In each forked joint of a robot's arms and neck, a motor drives the link from one side, and this part carries the link's other side in a 6803 bearing (17 × 26 × 5 mm). It sits in a recess of the link, 36 mm across and 3 mm deep, with two M3 threads 14 mm to each side of the axis. The fork's cheek starts 4 mm beyond the link's face and is 6 mm thick; the bearing runs in the middle of it. A lead in a liner of 13.9 mm outside diameter passes through along the axis. The worst side load is 850 N, from 28 N m over 33 mm. Five joints in each robot make 300 a year.

The lead's liner needs a 14 mm bore and the bearing a 17 mm seat, so only 1.5 mm of wall remains under the bearing. C45 steel keeps its size there when the ring is pressed on. The part is turned from bar, and its journal is ground to k6, since this press alone holds the bearing.

A relief 0.8 mm wide and 0.2 mm deep lets the grinding wheel run out at the shoulder. At that weakest section the area is 63 mm², so 850 N gives 14 MPa in shear.

The shoulder ends 4.5 mm from the link's face, which puts the 5 mm bearing in the middle of the 6 mm cheek, with 0.5 mm to each side. At 19.5 mm across, the shoulder touches only the inner ring. The 3 mm flange fills the recess, which centres it, so the two M3 screws only hold it in.

The model, in CadQuery:

```python
"""Idler."""

import cadquery as cq

CLEAR = {3: 3.4, 4: 4.5, 5: 5.5, 6: 6.6, 8: 9, 10: 10.5}
LEAD_IN = 0.4
K6 = 0.01  # over the nominal size, where a bearing is pressed on
GRIND_RELIEF = (0.8, 0.2)  # width and depth, at the shoulder of a ground seat
B6803 = (17, 19.9, 26, 5)
TUBE = 40
FORK, CHEEK_T = 24, 6  # FORK: half the gap between the cheeks
IDLER_FLANGE, IDLER_SCREWS, IDLER_BORE, FLOAT = (36, 3), [(-14, 0), (14, 0)], 14, 0.5  # FLOAT: the bearing's room at each side in its cheek


def turned(profile):
    """A solid of revolution about Z from (radius, z) points."""
    return cq.Workplane("XZ").polyline(profile).close().revolve(360, (0, 0), (0, 1))


def idler_profile():
    """The outside of an idler as (radius, z), from the floor of its seat in the link hub; the journal is 17 k6."""
    flange, collar, seat, e = IDLER_FLANGE[0] / 2 - 0.02, B6803[1] / 2 - 0.2, (B6803[0] + K6) / 2, LEAD_IN
    floor, gap, (wide, deep) = -IDLER_FLANGE[1], FORK - TUBE / 2, GRIND_RELIEF
    relief = [(seat - deep, gap + FLOAT), (seat - deep, gap + FLOAT + wide), (seat, gap + FLOAT + wide)]
    return [(flange - e, floor), (flange, floor + e), (flange, 0), (collar, 0), (collar, gap + FLOAT), *relief, (seat, gap + CHEEK_T - e), (seat - e, gap + CHEEK_T)]


profile = idler_profile()
idler = turned([(IDLER_BORE / 2, profile[0][1]), *profile, (IDLER_BORE / 2, profile[-1][1])])
screw_holes = cq.Workplane("XY").pushPoints(IDLER_SCREWS).circle(CLEAR[3] / 2).extrude(-IDLER_FLANGE[1])

result = idler.cut(screw_holes)
```
